- This rod carries a gripper finger and slides with it. A spring pulls the finger in and a brass cam pushes it out by 3.7 mm.
- All distances are from the gripper's middle, with the finger closed.
- Cam: its flat side lies at 2.6 mm. As it turns, it touches the rod's end up to 3.7 mm off the rod's axis.
- Guide: a greased 8 mm bore in bare 6061 aluminium, from 22 to 39.5 mm.
- Spring: 8.9 mm inside, 23 mm long when free, about 1 N/mm. It surrounds the rod, bears on the wall at 22 mm and must push the rod inwards with at least 8 N.
- Room round the axis inside that wall: 6.5 mm radius.
- Finger: 5 mm thick, inner face at 40.5 mm, with a reamed 5 mm hole. It must sit square and never loosen.
- The plate pushes on the finger with up to 11 N, 18 mm off the rod's axis.
- Two per gripper, 500 a year.

One turned piece does four jobs along its 42.9 mm: cam follower, spring seat, slide and finger mount. I use 303 stainless because it turns cleanly and needs no plating on its sliding face.

- **Cam end:** flat over 7.4 mm, so the contact, up to 3.7 mm off the axis, never leaves the face.
- **Spring seat:** a groove 6 mm across and 0.75 mm wide takes a retaining clip. It starts at 6.5 mm, which squeezes the spring to 14.8 mm and gives about 23 - 14.8 = 8 N. A 12 mm clip fits the room.
- **Slide:** 7.96 mm, 0.04 mm under the bore. The off-axis push loads the bore's ends with 11 x 18 / 17.5 = 11 N.
- **Finger end:** a 5.03 mm shank is pressed into the finger up to the shoulder, which sets it square. This is the weakest section: 11 x 18 / 12.5 = 16 N/mm², far below the steel's yield strength.

CAD program (OpenSCAD, mm):

```openscad
// Jaw rod.

$fn = 96;

JAW_Y = 40.5;
FINGER_T = 5;
JAW_CAM_R = 2.6;
CLIP_Y = 6.5;

// Outline of (radius, z)
JAW_ROD = [
    [3.7, JAW_CAM_R],
    [3.98, JAW_CAM_R + 0.3],
    [3.98, CLIP_Y],
    [3, CLIP_Y],
    [3, CLIP_Y + 0.75],
    [3.98, CLIP_Y + 0.75],
    [3.98, JAW_Y],
    [2.515, JAW_Y],
    [2.515, JAW_Y + FINGER_T - 0.6],
    [2.2, JAW_Y + FINGER_T]
];

// Revolves an outline of (radius, z) about z.
module turned(outline) {
    rotate_extrude()
        polygon(concat(
            [[0, outline[0][1]]],
            outline,
            [[0, outline[len(outline) - 1][1]]]
        ));
}

turned(JAW_ROD);
```
